Oil drops leave a coalescing filter on its outer face. They need a layer there that gathers them and lets them run down, instead of being blown off with the gas. That layer is your part.

It wraps a slotted steel tube of 221 mm outside diameter. At each end it goes into a cap with a wall of 228 inside diameter. The caps' inner floors are 268 apart and their walls stand 14 above them. Resin fills each cap 8 deep and has to grip the layer by at least 5 at both ends, even if it slips down onto one floor before the resin sets. The tube carries the clamp load, and your part must take none.

Gas passes outward at 0.15 m3/s, then rises outside at about 3 m/s. It is air with water vapour and mineral oil, 5 to 80 C. The layer is replaced with the cartridge. Plan for 600 a year.

Felt gives the drops fibres to merge on and a path downward inside its thickness, out of the rising gas. I choose an oil-repelling polyester felt, so that oil runs down between the fibres and does not cling to them. It is die cut as a flat strip, wrapped on a hot form and heat-seamed into a sleeve.

The bore is 221, to lie on the steel tube. The felt is 3 thick, making 227 outside and leaving 0.5 for resin within the cap's wall. A 4 mm felt would come to 229 and leave no room for it.

Between the cap walls 240 of its length is open. That is 0.171 m2, so gas leaves the felt at 0.15 / 0.171 = 0.9 m/s.

The length is 265, which is 3 short of the space between the caps, so no clamp load reaches it. Centred, it sits 6.5 deep in the resin at each end. If it slips right down, the upper end is still held by 5.

The model, in build123d:

```python
"""Drain sleeve."""

from build123d import *

CARTRIDGE_L = 270
CAP_T = 1
SOFT_SHORT = 1.5
LAYER_L = CARTRIDGE_L - 2 * CAP_T
SOFT_L = LAYER_L - 2 * SOFT_SHORT
OUTER_D = 221
SLEEVE_T = 3
outside = OUTER_D + 2 * SLEEVE_T
bore = OUTER_D
height = SOFT_L
holes = None

with BuildPart() as part:
    with BuildSketch():
        Circle(outside / 2)
        Circle(bore / 2, mode=Mode.SUBTRACT)
        if holes:
            circle, count, diameter = holes
            with PolarLocations(circle / 2, count):
                Circle(diameter / 2, mode=Mode.SUBTRACT)
    extrude(amount=height)

result = part.part
```
